Two crossed arms of pruning shears turn on this bolt. The owner sets the play between the blades with its nut, and cutting must not undo that setting.

Heights are along the axis from the shear plane, positive toward the nut:

- tool's back face: -8.5 mm; nothing may stand beyond it
- flanged bush in the moving arm: 8 mm bore, from -6.08 to -0.58 mm, with a 15 mm flange at the back as thrust face
- fixed hook plate: 0 to 3 mm, with a hexagon hole 6.95 mm across flats
- fixed arm: 6.5 mm bore from 3 to 7.5 mm
- M6 x 1 lock nut, 6 mm high, seated at 7.5 mm; its locking crown is at the outer end

The moving arm pushes sideways with up to 1,356 N. The nut must be able to draw the plates fully together, and the bolt must be easy to hold meanwhile. Use is wet; 100,000 are needed yearly.

At this volume a stepped bolt is best cold headed, so every step gets smaller toward the thread. I use 23MnB4 steel, hardened to 34 HRC, with journal and pilot ground and the whole bolt zinc plated.

The head, 14 x 2.4 mm, lies flush with the tool's back. The 7.95 mm journal runs in the bush. Next, a hexagon neck 6.8 mm across flats keys the bolt to the fixed hook, so the swinging arm can't turn it against the nut. A 6.45 mm pilot centres it in the fixed arm.

The side load acts 6.3 mm from the arm's face and bends the pilot with 1,356 x 6.3 = 8,540 N mm. That is about 325 MPa at that face, about a third of this steel's strength at 34 HRC.

The shoulders stop 0.5 mm short of the hook's and the arm's faces, so the nut can always close the gap. The thread ends 2.5 mm past the nut, beyond its locking crown. A socket for a 4 mm key holds the bolt during setting.

CAD program (OpenSCAD, mm):

```openscad
// Pivot bolt.

$fn = 96;

HALF = 8.5;  // faces of the arms
STEEL = 3;  // blade below, hook above
THREAD = 6;
THREAD_BLANK = 5.35;
NUT_H = 6;
BORE = 8;
JOURNAL = 7.95;
NECK_AF = 6.8;
PILOT = 6.45;
HEAD_D = 14;
HEAD_H = 2.4;
SOCKET_AF = 4;
SOCKET_DEEP = 3.5;
NUT_SINK = 1;
NUT_SEAT = HALF - NUT_SINK;
TAKE_UP = 0.5;  // the bolt's shoulders stand this far short, so that the nut can draw the blades together
JOURNAL_END = -TAKE_UP;
NECK_END = STEEL - TAKE_UP;
PILOT_END = NUT_SEAT - 2;
THREAD_START = PILOT_END + 1;
BOLT_END = NUT_SEAT + NUT_H + 2.5;  // two full turns pass the nut's locking crown
eps = 0.01;

// Radius and height: head, journal and pilot with any grinding stock, their lead-ins, and the thread with its cupped end.
function bolt_profile(stock = 0, thread = THREAD) =
    let (
        head = HEAD_H - HALF,
        blank = THREAD_BLANK / 2,
        journal = JOURNAL / 2 + stock,
        pilot = PILOT / 2 + stock
    )
    [
        [0, -HALF], [HEAD_D / 2 - 1, -HALF], [HEAD_D / 2, 0.8 - HALF], [HEAD_D / 2, head], [journal, head],
        [journal, NECK_END - 0.5], [pilot, NECK_END], [pilot, PILOT_END - 0.3], [blank, PILOT_END], [blank, THREAD_START],
        [thread / 2, THREAD_START], [thread / 2, BOLT_END - 0.4], [blank - 0.2, BOLT_END], [2, BOLT_END], [0, BOLT_END - 0.6]
    ];

module hexagon(af) {
    circle(d = af / cos(30), $fn = 6);
}

// hexagon neck
module neck() {
    translate([0, 0, JOURNAL_END])
        linear_extrude(NECK_END - JOURNAL_END)
            difference() {
                circle(r = BORE);
                hexagon(NECK_AF);
            }
}

// holds the bolt while the nut is set
module socket() {
    translate([0, 0, -HALF - eps])
        linear_extrude(SOCKET_DEEP + eps)
            hexagon(SOCKET_AF + 0.04);
}

module bolt() {
    difference() {
        rotate_extrude()
            polygon(bolt_profile());
        neck();
        socket();
    }
}

bolt();
```
